- Fixed lid over a linear stage; keeps paste and dirt off the ball screw.
- Datum: middle of the stage's length, on the seats at both ends; z up.
- Seats: an end block under each end, 150 mm apart, one 11 mm long and the motor's 59 mm, with M3 threads at x = ±80.5, y = ±12 mm.
- The carriage passes round the lid through a tunnel 63 mm wide, from z = -1 to 4.5 mm.
- A hand leaning on the middle with 50 N must not press the lid onto the carriage.
- Button-head M3 screws are 5.7 mm across and 1.65 mm high, and must stay inside the tunnel's height.
- 40 a year. Another stage needs the same lid 50 mm longer, 20 a year.

The lid must be stiff within 5.5 mm of height. A flat 61 x 3 mm section leaves 1 mm at each side and below, and 1.5 mm above. With 50 N in the middle of a 161 mm span it sags about 0.5 mm, so it stays off the carriage. The longer lid, on free ends 211 mm apart, would sag 1.2 mm and touch. But the screws clamp its ends flat on the end blocks, and held so over the 200 mm between them it sags about 0.3 mm.

Two grooves, 6.4 mm wide and 1.4 mm deep, run the whole length at y = ±12. They sink the screw heads to 3.25 mm, under the tunnel's roof, and need no counterboring.

Because the section never changes, I extrude it in 6063. One simple die serves both lengths, and a single run covers years of work. Each lid is sawn to 172 mm, which covers 11 mm of each end block, and drilled with four holes.

CAD program (FreeCAD, mm):

```python
"""Short cover."""

import FreeCAD as App
import Part
from FreeCAD import Vector

CLEARANCE = {2: 2.4, 2.5: 2.9, 3: 3.4, 4: 4.5, 5: 5.5, 6: 6.6}  # ISO 273, medium


def grid(xs, ys, zs):
    return [Vector(x, y, z) for x in xs for y in ys for z in zs]


def apart(span, middle=0):
    return middle - span / 2, middle + span / 2


SHORT_RAIL = 150
END_PLATE = 11
COVER_WIDTH, COVER, COVER_GROOVE, COVER_GROOVE_DEPTH, COVER_GROOVE_SPAN = 61, 3, 6.4, 1.4, 24


def cover_holes(length):
    floor = COVER - COVER_GROOVE_DEPTH
    at = grid(apart(length + END_PLATE), apart(COVER_GROOVE_SPAN), [0])
    return [Part.makeCylinder(CLEARANCE[3] / 2, floor, p) for p in at]


def cover_section():
    half, floor = COVER_WIDTH / 2, COVER - COVER_GROOVE_DEPTH
    inner, outer = apart(COVER_GROOVE, COVER_GROOVE_SPAN / 2)
    side = [(half, 0), (half, COVER - 1), (half - 1, COVER), (outer, COVER), (outer, floor), (inner, floor), (inner, COVER)]
    return [*side, *[(-y, z) for y, z in reversed(side)]]


length = SHORT_RAIL

end = length / 2 + END_PLATE
points = [Vector(-end, y, z) for y, z in cover_section()]
profile = Part.Face(Part.makePolygon([*points, points[0]])).extrude(Vector(2 * end, 0, 0))

result = profile.cut(cover_holes(length))
Part.show(result)
```
